Needed: the top of a drone motor's rotor. It joins the shaft to a steel ring with magnets and gives the propeller its seat. Datum: the motor's mounting face, z up.

- Shaft: 5.02 mm seat with a knurl below it, pressed in from below. Its 7 mm collar stops at z = 13.
- Propeller: sits at z = 16.
- Steel ring: 27 mm bore, 29 mm outside, upper edge at z = 11.2, bonded on.
- Fourteen magnets inside the ring, each 20° wide, from z = 4.8 to 9.8 and from 11.7 to 13.5 mm off the axis. They must be evenly spaced.
- Fixed coils reach up to z = 11.1, as far as 10.3 mm off the axis.
- The coils are cooled by air through the rotor.
- 28,000 rpm, 0.12 N m, 11 N upward pull.
- 1,200 a year.

Runout is the main risk at 28,000 rpm. Bore, spigot and underside are therefore turned in one chucking, from 7075-T6, and only the windows and comb are milled.

The cap is a shallow cone. Its underside clears the coils by about 1 mm, and a flat seat of 11 mm takes the propeller at z = 16. The bore is 3 mm long, from the collar to that seat.

A spigot of 26.98 mm centres the steel ring, with 0.02 mm left for the adhesive. Its lower edge is cut into a comb of 14 teeth, 1.5 mm long. Each gap is 20.4° wide for a 20° magnet, so the magnets space themselves and need no jig.

Twelve windows between spokes 1.3 mm wide open the cone from 6.4 to 12 mm off the axis. Air passes straight over the coils. The windows' corners are rounded at 1.1 mm.

CAD program (build123d, mm):

```python
"""Bell cap."""

import math
from build123d import *

STATOR_H = 5
STATOR_Z = 4.8
BELL_D, RING_BORE, RING_Z, RING_H = 29, 27, 4.2, 7
POLES, MAGNET_ARC = 14, 20
COMB_H, COMB_PLAY = 1.5, 0.2  # teeth on the cap's spigot space the magnets, with so many degrees to each side
SPIGOT_D = RING_BORE - 0.02
SPIGOT_Z, RIM_Z, RIM_H = STATOR_Z + STATOR_H, RING_Z + RING_H, 0.6
BELL_BORE, CROWN_Z, CROWN_D = 24.6, 13, 17  # the cap's underside
SHOULDER_D, SHOULDER_Z, SEAT_D, CONE_Z, SEAT_Z = 26, 13, 11, 15.5, 16
SPOKES, SPOKE_W, SPOKE_FROM, SPOKE_TO, SPOKE_R = 12, 1.3, 6.4, 12, 1.1
SHAFT_D = 5
LEAD_IN = 0.3


def turned(profile):
    """A solid of revolution about z from (radius, height) corners."""
    with BuildPart() as body:
        with BuildSketch(Plane.XZ):
            Polygon(*profile, align=None)
        revolve(axis=Axis.Z)
    return body.part


def bell_windows():
    with BuildSketch() as windows:
        Circle(SPOKE_TO)
        Circle(SPOKE_FROM, mode=Mode.SUBTRACT)
        with PolarLocations(0, SPOKES // 2, 180 / SPOKES, 180):
            Rectangle(BELL_D, SPOKE_W, mode=Mode.SUBTRACT)
        fillet(windows.vertices(), SPOKE_R)
    return windows.sketch


bore, spigot, tips = SHAFT_D / 2, SPIGOT_D / 2, SPIGOT_Z - COMB_H
blank = turned([
    (bore + LEAD_IN, CROWN_Z), (CROWN_D / 2, CROWN_Z), (BELL_BORE / 2, RIM_Z), (BELL_BORE / 2, tips),
    (spigot - LEAD_IN, tips), (spigot, tips + LEAD_IN), (spigot, RIM_Z), (BELL_D / 2, RIM_Z),
    (BELL_D / 2, RIM_Z + RIM_H), (SHOULDER_D / 2, SHOULDER_Z), (SEAT_D / 2, CONE_Z), (SEAT_D / 2, SEAT_Z),
    (bore, SEAT_Z), (bore, CROWN_Z + LEAD_IN)])
windows = bell_windows()
with BuildPart() as cap:
    add(blank)
    extrude(windows, amount=SEAT_Z, dir=(0, 0, 1), mode=Mode.SUBTRACT)
    with BuildSketch():  # a pocket for each magnet, between two teeth
        with PolarLocations(0, POLES):
            Polygon((0, 0), *[(BELL_D, side * BELL_D * math.tan(math.radians(MAGNET_ARC / 2 + COMB_PLAY))) for side in (-1, 1)], align=None)
        Circle(SPOKE_FROM, mode=Mode.SUBTRACT)
    extrude(amount=SPIGOT_Z, mode=Mode.SUBTRACT)

result = cap.part
```
